- Needed: 960,000 a year, for a 6 g toy insect that is shaken along by a small motor.
- Job: carry the left rear corner, give the toy its widest stance, and spring.
- Datum: the hip, where the centre lines of two openings in the trunk cross. One is a hole going straight up, 0.55 mm bore from 1.2 to 4.2 mm above the hip. The other is a slot, 0.7 mm wide, open below, 2.4 mm long, running rearward and 18° outward. The corner between them is rounded to 0.9 mm.
- Floor: 12.4 mm below the hip, falling 3.5° toward the tail.
- Stance: the foot stands at least 17 mm behind and 8 mm outboard. Nothing goes beyond 27 mm behind or 12.6 mm outboard.
- Load: at worst 0.2 N at the foot, about 117 times a second.
- Rough handling bends it; fingers must be able to put it right.

This foot stands far from its hip, so stiffness and stress come first. The 0.55 mm hole calls for 0.6 mm wire, and I check whether that is enough.

The toe is 24.2 mm from the hip in plan: 0.2 × 24.2 / 0.0212 = 228 MPa at most. Stainless spring wire stands that, where annealed wire may yield at about 205 MPa. At the heel, 21.6 mm out, the leg gives about 2.8 mm per newton as a plain cantilever, so the full 0.2 N moves it by about 0.6 mm.

A wire former bends it from the coil. A level thigh runs 14.1 mm back and 4.7 mm outward. The shin then rakes backward and outward as it drops, to a heel 19.4 mm behind and 9.6 mm outboard. The 2.6 mm foot follows the slope of the floor and stays inside both limits. The bends are 1.2 mm on the centre line, to suit the trunk's corner.

CAD program (CadQuery, mm):

```python
"""Left hind leg."""

import math
import cadquery as cq

STAND = 17.8  # the trunk's origin, from which LEGS is measured, above the floor
PITCH = 3.5  # the long hind legs tip the nose down
WIRE_D, BEND_R, TOE_EDGE, LEG_Z = 0.6, 1.2, 0.1, -5.4
TANG_L = 4.2
MIDDLE_LIFT = 2.6  # the middle feet hover


def on_floor(x, y, lift=0):
    """A point on the centre line of a foot that is so far above the floor."""
    tip = math.radians(PITCH)
    return x, y, (WIRE_D / 2 + lift - STAND - x * math.sin(tip)) / math.cos(tip)


LEGS = {  # hip, knee, heel, toe
    "front": [(-10.8, 4.4, LEG_Z), (-20.7, 9, -6.3), on_floor(-19.4, 9.5), on_floor(-22.2, 11.2)],
    "middle": [(-6.1, 4.6, LEG_Z), (3.4, 9.9, LEG_Z), on_floor(4.6, 11.4, MIDDLE_LIFT), on_floor(7.3, 13.1, MIDDLE_LIFT)],
    "hind": [(-0.6, 4.9, LEG_Z), (13.5, 9.6, LEG_Z), on_floor(18.8, 14.5), on_floor(21.3, 15.3)],
}


def leg_corners(name, side):
    """The corners of a leg, from the end of its tang to its toe, about its hip."""
    corners = [cq.Vector(x, side * y, z) for x, y, z in LEGS[name]]
    return [cq.Vector(0, 0, TANG_L), *(p - corners[0] for p in corners)]


name = "hind"
side = -1

path = cq.Wire.makePolygon(leg_corners(name, side)).fillet(BEND_R)

result = (
    cq.Workplane("XY", origin=(0, 0, TANG_L))
    .circle(WIRE_D / 2)
    .sweep(path)
    .faces("%PLANE")
    .edges()
    .chamfer(TOE_EDGE)
)
```
